When a crew resets the swing axis of a dough-scoring robot, it needs a fixed pointer to line up with a mark on the turning frame. That pointer is this part.

Measure from the swing axis and from the top of the lug that carries it. The lug's top is flat over a width of 68 mm, from radius 264 to 304, and rounded off beyond. It has two M4 threads at radius 276, 8 mm either side of the centre line. The frame's round wall turns at radius 237. Its mark, a 3 mm dimple, passes 54 mm above the lug's top. Beyond the wall, other parts of the frame sweep round from 85 mm up. Only the frame's stop pin hangs lower, at radius 275 and up to 46 mm thick. It reaches 37 mm below the lug's top, and the lug's sides stop it at either end of the swing, with its near edge 40 mm from the centre line.

There is no load except a knock from a tool or a hose. The place is washed daily. Quantity: 500 a year.

The pointer has to bring an edge close to a turning wall from a flat seat below, so an angle bent once from sheet does it. I use 2 mm stainless 304, laser cut, which needs no paint in the wash.

It is 32 mm wide, which leaves 40 - 16 = 24 mm to the stop pin at its nearest. The foot is 45 mm long and takes both M4 screws through 4.5 mm holes. The upright stands 4 mm off the frame's wall, near enough to sight across without touching. It ends 52 mm above the lug, just under the dimple, so the mark stays visible.

A V-notch 4 mm deep in the top edge shows the zero. The holes let the plate shift by 0.25 mm. They also let it skew by 0.25 / 8 rad, which carries the notch, 35 mm from the screws, 1.1 mm sideways. That is 1.1 / 241 rad = 0.26° of swing, so the screws are tightened before the zero is taken.

The model, in CadQuery:

```python
"""Turn sync plate. At the zero of axis 1, the swing axis, its notch stands under the mark on the turret, the frame's round wall.

z runs up the swing axis from the soles of the robot's base, so the lug's top lies at z = 255. The lug is on the -x side.
"""

import cadquery as cq

SIDES = (1, -1)  # left, right
BASE_R = 336
BASE_LUG_TOP, TURN_SYNC_SCREWS = 255, [(-276, side * 8) for side in SIDES]
TURRET_RIM = 297
TURRET_R = 237

thick, radius = 2, 2
bend = radius + thick
face = -TURRET_R - 4
top = TURRET_RIM + 10

pointer = (
    cq.Workplane("XZ")
    .moveTo(-286, BASE_LUG_TOP)
    .lineTo(face - bend, BASE_LUG_TOP)
    .tangentArcPoint((face, BASE_LUG_TOP + bend), relative=False)
    .lineTo(face, top)
    .lineTo(face - thick, top)
    .lineTo(face - thick, BASE_LUG_TOP + bend)
    .tangentArcPoint((face - bend, BASE_LUG_TOP + thick), relative=False)
    .lineTo(-286, BASE_LUG_TOP + thick)
    .close()
    .extrude(16, both=True)
)

notch = (
    cq.Workplane("YZ")
    .polyline([(0, top - 4), (4, top + 1), (-4, top + 1)])
    .close()
    .extrude(-BASE_R)
)

screws = (
    cq.Workplane("XY", origin=(0, 0, BASE_LUG_TOP - 1))
    .pushPoints(TURN_SYNC_SCREWS)
    .circle(2.25)
    .extrude(thick + 2)
)

result = pointer.cut(notch).cut(screws)
```
